Each finger of a gripper is kept upright by a slim guide that swings beside its main link. This part is the guide's upper end; two per gripper make 120 a year.

Take the upper pivot's axis as origin, with the guide running down from it. The pivot is a fixed steel pin, Ø5.97, and the guide swings about 20° on it at every grip. The lower pivot is 73.7 mm away. A Ø4 steel rod comes up from there and ends in 8 mm of M4 thread, whose tip is 27 mm below the upper pivot.

When a vial is held at the fingertips the guide is pulled with about 150 N.

A moving disc passes close by: beside the pivot, stay within 7.5 mm of its axis. Above the pivot swings a lever of the main link. With the gripper open, its flat underside comes down to 6.24 mm from the axis, 12° off square to the guide. No oil, please, as it works over open samples.

A plain round bar does this job: Ø11 by 40 mm, with a cross hole for the pin and a thread in the lower end. It is turned and tapped from 6061, and the eye is reamed to 6 mm in a jig.

The bar ends 5 mm above the pin's axis, with a 0.8 mm chamfer. Its corners then lie 6.9 mm from the pivot's axis, inside the 7.5 mm allowed beside it. Toward the open gripper's lever the top corner reaches 5 cos 12° + 4.7 sin 12° = 5.87 mm, which leaves just under 0.4 mm, so the bar must not end higher. Pulling loads the bridge over the pin, which is 2 mm thick, but 150 N is little: taken as a beam 6 mm long, 11 wide and 2 thick, the bridge sees about 15 MPa. Beside the eye 32 mm² of metal remains, at under 5 MPa.

Below the pivot the sleeve runs 35 mm, almost half of the guide's length. The thread is 9 mm deep, so the rod's 8 mm go in fully.

The eye turns on steel without oil, and its aluminium is left bare. That may gall on the pin, so wear is to be tested.

CAD program (FreeCAD, mm):

```python
"""Guide sleeve."""

import FreeCAD as App
import Part
from FreeCAD import Vector

PITCH = {3: 0.5, 4: 0.7, 5: 0.8, 6: 1}  # ISO 261 coarse

PIN_D = 6
GUIDE_D, GUIDE_HEAD, GUIDE_REACH, GUIDE_ROD_D, GUIDE_THREAD = 11, 5, 35, 4, 8

bottom = Vector(0, 0, -GUIDE_REACH)
sleeve = Part.makeCylinder(GUIDE_D / 2, GUIDE_REACH + GUIDE_HEAD, bottom)
rims = [e for e in sleeve.Edges if isinstance(e.Curve, Part.Circle)]
sleeve = sleeve.makeChamfer(0.8, rims)

pitch = PITCH[GUIDE_ROD_D]
thread_depth = GUIDE_THREAD + 1
thread = Part.makeCylinder(GUIDE_ROD_D / 2, thread_depth, bottom)
core = Part.makeCylinder((GUIDE_ROD_D - pitch) / 2, thread_depth + 3 * pitch, bottom)
pin = Part.makeCylinder(PIN_D / 2, GUIDE_D + 2, Vector(-GUIDE_D / 2 - 1, 0, 0), Vector(1, 0, 0))

result = sleeve.cut(thread).cut(core).cut(pin).removeSplitter()
Part.show(result)
```
